At the far end of a toothed-belt drive, a roller turns the belt back. This part is the fixed axle between the roller's bearings and the slide that tensions the belt. Heights are from the slide's top face.

- Slide: hole 8.05 mm, 2.5 mm deep; an M5 countersunk screw comes up through it.
- Two ball bearings, 8 × 16 × 5 mm, stacked from 5.85 to 15.85 mm; inner rings 10.6 mm outside.
- Above them, a washer and an M5 nut, which must clamp the inner rings.
- The roller surrounds the axle from 1.5 mm up, with a 14 mm bore below the bearings.
- Load: the belt pulls sideways with up to 330 N at 10.85 mm.
- Dry, indoors; belt dust.
- 900 a year.

One M5 screw should hold the whole stack, so the pin is a sleeve with a 5.5 mm bore, turned in one piece from 303 stainless, which cuts freely and needs no plating.

An 8 mm spigot, 2 mm long, centres it in the slide. Above that a 13 mm collar gives a broad foot and still clears the roller's bore by 0.5 mm all round. It steps down to 10.4 mm under the bearings, so that it touches only their inner rings.

The journal ends at 15.35 mm, 0.5 mm short of the upper bearing's nominal face, so that the washer presses on the ring and not on the pin. Each bearing may be 0.12 mm under its nominal width, so the stack can end at 15.61 mm. With a journal only 0.15 mm short, the washer would then stop on the pin with the rings 0.09 mm loose; 0.5 mm leaves 0.26 mm under the washer even with the narrowest bearings.

Above the clamped collar, the weakest section is the journal's root, 5 mm below the belt's middle: 330 × 5 = 1,650 N mm on 39 mm³ gives 42 MPa, well below the steel's yield.

The model, in FreeCAD:

```python
"""Idler pin. An M5 screw through it clamps bearings, collar and slide together."""

import FreeCAD as App
import Part
from FreeCAD import Vector

CLEARANCE = {3: 3.4, 4: 4.5, 5: 5.5, 6: 6.6, 8: 9.0}
IDLER_SEAT = 5.85
BEARING_688 = (8, 10.6, 16, 5)
PIN_SPIGOT = 2


def turned(profile):
    """A profile of (radius, z) turned about z."""
    points = [Vector(x, 0, z) for x, z in profile]
    section = Part.Face(Part.makePolygon(points + points[:1]))
    return section.revolve(Vector(0, 0, 0), Vector(0, 0, 1), 360)


PIN_TOP = IDLER_SEAT + 2 * BEARING_688[3] - 0.5  # stays under the washer with the narrowest bearings, 0.12 less each

r, bore = BEARING_688[0] / 2, CLEARANCE[5] / 2
pin = turned([(bore, -PIN_SPIGOT), (r - 0.4, -PIN_SPIGOT), (r, 0.4 - PIN_SPIGOT), (r, 0), (6.5, 0), (6.5, 4), (5.2, 4), (5.2, IDLER_SEAT), (r, IDLER_SEAT),
              (r, PIN_TOP - 0.4), (r - 0.4, PIN_TOP), (bore, PIN_TOP)])

result = pin
Part.show(result)
```
